- Ten a year, two in each rover.
- The rod joins two ball-ended rod ends into a link between a wheel rocker and a bell crank.
- Datum: the lower ball's centre. The upper ball's centre lies 189.5 mm from it along the rod.
- Both rod ends have male M12 shanks. Their threads run from 20 to 54 mm from the ball's centre, and each carries a 6 mm lock nut.
- The link's length must be adjustable by a few millimetres, to level the body when the rover is built.
- Load: 2.2 kN, push or pull, along the rod. The balls keep bending out of it.
- Wet sand and splashing water.

With male shanks at both ends, the rod is a bar with a thread in each end. I turn it from 19.05 mm S355 bar, a stock size, and zinc plate it against the wet.

- It is 117.5 mm long, which leaves 36 mm from each end to the ball's centre: room for the lock nut and the rod end's neck.
- The shanks then reach 18 mm into the rod, one and a half diameters. The threads are 26 mm deep, so either end can be screwed in further to shorten the link.
- Round the M12 thread 3.5 mm of wall is left: 2,200 / 172 mm² = 13 MPa. The bar's size comes from that wall, not from the load.
- The two drillings stop well short of each other and leave solid metal in the middle.
- 0.5 mm chamfers give the lock nuts a clean face.

The part in build123d (millimetres):

```python
"""Link rod. The origin is the middle of its lower end, 36 mm along the rod from the lower ball's centre; +Z runs toward the upper ball."""

from math import hypot
from build123d import *

TYRE_R = 305
AXLE_DROP = 116
PIVOT_Z = TYRE_R + AXLE_DROP
SLEEVE_OUT = 430
BUSH_FLANGE = 3
TRUNNION_FLANGE = 10
CASE_IN = SLEEVE_OUT + BUSH_FLANGE + TRUNNION_FLANGE
CRANK_X = -605
CRANK_Y = 215
CRANK_Z = 485
CRANK_TIP = (280, 30)
TAIL_X, TAIL_DROP, BALL_WIDE, BALL_SPACER, ROD_END_NECK = -617, 91, 16, 5, 36
LINK_THREAD = 26
TAIL_Y = CASE_IN + BALL_SPACER + BALL_WIDE / 2
LINK_LONG = hypot(CRANK_X - TAIL_X, CRANK_Y + CRANK_TIP[0] - TAIL_Y, CRANK_Z + CRANK_TIP[1] - PIVOT_Z + TAIL_DROP)


def boss(d, z0, z1, at=((0, 0),), mode=Mode.ADD):
    with Locations(*[(x, y, (z0 + z1) / 2) for x, y in at]):
        Cylinder(d / 2, abs(z1 - z0), mode=mode)


def peg(d, start, way, long, mode=Mode.ADD):
    add(Solid.make_cylinder(d / 2, long, Plane(start, z_dir=way)), mode=mode)


def cross_hole(d, start, way, long):
    peg(d, start, way, long, Mode.SUBTRACT)


TAP_DRILL = {3: 2.5, 4: 3.3, 5: 4.2, 6: 5, 8: 6.8, 10: 8.5, 12: 10.2, 16: 14}
PITCH = {3: 0.5, 4: 0.7, 5: 0.8, 6: 1, 8: 1.25, 10: 1.5, 12: 1.75, 16: 2}


def blind_hole(d, start, way, deep):
    """A drilled hole with its 118 degree point."""
    section = Face(Wire.make_polygon([(0, 0, 0), (d / 2, 0, 0), (d / 2, 0, deep), (0, 0, deep + 0.3 * d)]))
    add(Solid.revolve(section, 360, Axis.Z).moved(Location(Plane(start, z_dir=way))), mode=Mode.SUBTRACT)


def tapped(d, start, way, deep):
    """A blind thread, drilled three pitches deeper."""
    blind_hole(TAP_DRILL[d], start, way, deep + 3 * PITCH[d])
    cross_hole(d, start, way, deep)


long = LINK_LONG - 2 * ROD_END_NECK
with BuildPart() as part:
    boss(19.05, 0, long)
    chamfer(part.edges().filter_by(GeomType.CIRCLE), 0.5)
    tapped(12, (0, 0, 0), (0, 0, 1), LINK_THREAD)
    tapped(12, (0, 0, long), (0, 0, -1), LINK_THREAD)

result = part.part
```
